The part joins a motor's magnet tube to its pinion shaft and transmits 2.1 N m at peak, at up to 1,800 rpm with a 0.4 mm air gap. All depths run rearward from the shaft bearing's rear face. The shaft is 5.006 mm across for 3.7 mm, then tapers, and is knurled to 4.66 mm from 4.2 to 7.8 mm; the steel tube has a 49 mm bore, is 51.4 mm outside, and ends at 2.15 mm. A retainer plate with a 10.6 mm hole covers the bearing, and its three M2 screw heads, at radius 8.7 mm and 120° apart, reach 3 mm; they must be driven with the hub in place. A 6 × 2 mm encoder magnet belongs on the axis with its rear face at 10.3 mm. The rotor is lowered and pulled out against its magnets' force. We need 1,500 yearly.

Concentricity comes first, so rim and bore are turned in one chucking. I choose 7075-T6: it is light, strong enough for a knurl, and does not short the encoder magnet's field as steel would.

Centring and driving are separate. A 4.98 mm bore, 0.026 mm tight on the plain shaft, centres the hub. Behind it a 4.6 mm bore takes the knurl. At 2.1 N m the knurl's 53 mm² see about 17 MPa of shear.

The 10 mm boss passes the retainer's hole with 0.3 mm to spare. The web is 2 mm thick and starts at 3.75 mm, 0.75 mm behind the screw heads. Three 15 mm windows in it let a driver reach them, and three M3 threads between the windows take a lifting jig.

The rim's 3 mm spigot is 48.94 mm across and leaves a glue line of 0.03 mm in the tube. A 6.1 mm pocket, 2 mm deep, holds the encoder magnet.

CAD program (build123d, mm):

```python
"""Rotor hub. z runs rearward from the front end of the rim's spigot; the shaft bearing's rear face is at z = 0.85."""

import math
from build123d import *

LEAD_IN = 0.3
TIGHT = 0.01  # off the radius of a pressed seat
BOND = 0.03  # glue line
POINT = math.tan(math.radians(20))  # height of a 140 degree drill point over its radius
OUTPUT_HOLE_R = 11.5
PLANETS = 3
PLANET_W, PLANET_PLAY = 7, 0.2
WASHER_T = 0.5
OUTPUT_BEARING = (30, 41, 5, 16.5, 18.3)  # RAU3005
ROTOR_BEARING = (5, 13, 4, 3.8, 5.6)  # 695: it locates the rotor
RING_STATION = 6
NUT_STATION, NUT_W = RING_STATION + OUTPUT_BEARING[2], 2.5
SUN_STATION = NUT_STATION + NUT_W
WINDOW_STATION, WINDOW_H = SUN_STATION + LEAD_IN, PLANET_W + PLANET_PLAY + 2 * WASHER_T
WINDOW_END, CHEEK_T = WINDOW_STATION + WINDOW_H, 5
CARRIER_END = WINDOW_END + CHEEK_T
RETAINER_SCREW_R = 8.7
LAMINATIONS, LAMINATION_T = 34, 0.35
STACK = LAMINATIONS * LAMINATION_T
STATOR_STATION = 11.2
MAGNET_L = 13
ROTOR_STATION = STATOR_STATION + (STACK - MAGNET_L) / 2
YOKE_BORE_R, YOKE_R, YOKE_STEP, YOKE_L = 24.5, 25.5, 0.2, 18.5
HUB_SPIGOT_L, HUB_RIM_R, HUB_WEB_Z, HUB_WEB_T = 3, 23.2, 4.6, 2
HUB_STATION = ROTOR_STATION + YOKE_L - HUB_SPIGOT_L
HUB_BOSS_R, HUB_SEAT_L, HUB_END = 5, 4.2, 37.3
KNURL_BORE_D = 4.6
HUB_WINDOW_D, HUB_WINDOW_R, JIG_M, JIG_R = 15, 14, 3, 17
ENCODER_MAGNET_D, ENCODER_MAGNET_H = 6, 2
HUB_BORE_R, HUB_NOSE_Z, HUB_L, HUB_BACK = ROTOR_BEARING[0] / 2 - TIGHT, CARRIER_END - HUB_STATION, HUB_END - HUB_STATION, HUB_WEB_Z + HUB_WEB_T
HUB_R = YOKE_R + YOKE_STEP
HUB_RIM = [(YOKE_BORE_R - BOND, 0, "C", LEAD_IN), (YOKE_BORE_R - BOND, HUB_SPIGOT_L), (HUB_R, HUB_SPIGOT_L)]
HUB_REAR = [(HUB_R, HUB_BACK, "C", 1.5), (HUB_BOSS_R, HUB_BACK, "R", 1), (HUB_BOSS_R, HUB_L, "C", LEAD_IN)]
HUB_BORE = [(KNURL_BORE_D / 2, HUB_L), (KNURL_BORE_D / 2, HUB_NOSE_Z + HUB_SEAT_L), (HUB_BORE_R, HUB_NOSE_Z + HUB_SEAT_L), (HUB_BORE_R, HUB_NOSE_Z, "C", LEAD_IN)]
HUB_HOLLOW = [(HUB_BOSS_R, HUB_NOSE_Z), (HUB_BOSS_R, HUB_WEB_Z), (HUB_RIM_R, HUB_WEB_Z), (HUB_RIM_R, 0)]
MAGNET_POCKET_D = ENCODER_MAGNET_D + 0.1
FROM_REAR = Rot(180, 0, 0)


def polar(radius, angle):
    return radius * math.cos(math.radians(angle)), radius * math.sin(math.radians(angle))


def circle_of(radius, count, first=0):
    return [polar(radius, first + 360 * k / count) for k in range(count)]


def section(corners):
    """Half the section of a round piece, in the XZ plane."""
    with BuildSketch(Plane.XZ) as half:
        Polygon(*[corner[:2] for corner in corners], align=None)
        for r, z, kind, size in (corner for corner in corners if len(corner) > 2):
            (chamfer if kind == "C" else fillet)(half.vertices().sort_by_distance((r, z, 0))[0], size)
    return half.sketch


def hole(d, depth, mouth=None, pilot=None, beyond=0):
    """A hole along +z, with a 90 degree mouth; a pilot drill may run on beyond it and leave its point."""
    top = [(mouth / 2, 0), (d / 2, (mouth - d) / 2)] if mouth else [(d / 2, 0)]
    end = [(pilot / 2, depth), (pilot / 2, depth + beyond), (0, depth + beyond + POINT * pilot / 2)] if pilot else [(0, depth)]
    with BuildPart() as cutter:
        revolve(section([(0, 0), *top, (d / 2, depth), *end]))
    return cutter.part


def drill(cutter, places, z=0, from_rear=False):
    with Locations([Pos(x, y, z) * (FROM_REAR if from_rear else Rot()) for x, y in places]):
        add(cutter, mode=Mode.SUBTRACT)


OUTPUT_DOWEL_HOLES, RETAINER_HOLES, HUB_WINDOW_CENTRES = (circle_of(r, PLANETS, 180 / PLANETS) for r in (OUTPUT_HOLE_R, RETAINER_SCREW_R, HUB_WINDOW_R))
JIG_HOLES = circle_of(JIG_R, PLANETS)

with BuildPart() as hub:
    revolve(section(HUB_RIM + HUB_REAR + HUB_BORE + HUB_HOLLOW))
    drill(hole(MAGNET_POCKET_D, ENCODER_MAGNET_H), [(0, 0)], HUB_L, from_rear=True)
    # The retainer's screws are driven through the windows; the threads take the jig that lowers and lifts the rotor
    drill(hole(HUB_WINDOW_D, HUB_WEB_T), HUB_WINDOW_CENTRES, HUB_WEB_Z)
    drill(hole(JIG_M, HUB_WEB_T, JIG_M + 0.4), JIG_HOLES, HUB_BACK, from_rear=True)

result = hub.part
```
